- Carries a bought shock absorber upright, under a falling carriage.
- All heights are from the post's base.
- Below: the base stands in a 40 mm bore, 14 mm deep, and an M8 screw reaches 15.5 mm up the axis.
- Absorber: body 120 mm long, thread M25 × 1.5, its last 20 mm plain at 22 mm diameter. Its top face stands at 144 mm, so its lower end is at 24 mm.
- Two lock nuts, 32 mm across flats and 10 mm thick each, secure it under that top face.
- Load: 2.2 kN downwards, repeated.
- Indoor air; 60 needed yearly.

Everything here is round and on one axis, so the post is turned from C45 and chrome plated with the threads masked. It is 88 mm long and 39.95 mm in diameter, to slide into the 40 mm bore.

The M25 × 1.5 thread runs 50 mm down from the top, and the absorber engages 42.5 mm of it. Below that a 23.4 mm bore clears the plain end. The bore stops 20 mm above the base, which leaves 4 mm under the absorber and a solid floor for the M8 thread.

The wall around the thread has an area of 763 mm², so 2.2 kN gives 2.9 MPa. The top face is wide enough to support the whole lower lock nut, whose corners measure 37 mm. Both ends have 1 mm chamfers.

The model, in FreeCAD:

```python
"""Stop post."""

import FreeCAD as App
import Part
from FreeCAD import Vector

ABSORBER_D = 25
FOOT_TOP = 122
FOOT_SEAT = 14
STOP_POST_TOP = 196
STOP_POST_L = STOP_POST_TOP - FOOT_TOP + FOOT_SEAT
STOP_POST_SPIGOT, STOP_POST_BORE, STOP_POST_DEPTH, STOP_POST_THREAD = 39.95, 23.4, 68, 50


def turned(profile):
    """Revolves (diameter, z) corners about Z."""
    points = [Vector(d / 2, 0, z) for d, z in profile]
    half = Part.Face(Part.makePolygon(points + points[:1]))
    return half.revolve(Vector(0, 0, 0), Vector(0, 0, 1), 360)


top, floor = STOP_POST_L, STOP_POST_L - STOP_POST_DEPTH
post = turned([(8, 0), (STOP_POST_SPIGOT - 2, 0), (STOP_POST_SPIGOT, 1), (STOP_POST_SPIGOT, top - 1), (STOP_POST_SPIGOT - 2, top), (ABSORBER_D + 1, top),
               (ABSORBER_D, top - 0.5), (ABSORBER_D, top - STOP_POST_THREAD), (STOP_POST_BORE, top - STOP_POST_THREAD), (STOP_POST_BORE, floor), (8, floor)])

result = post
Part.show(result)
```
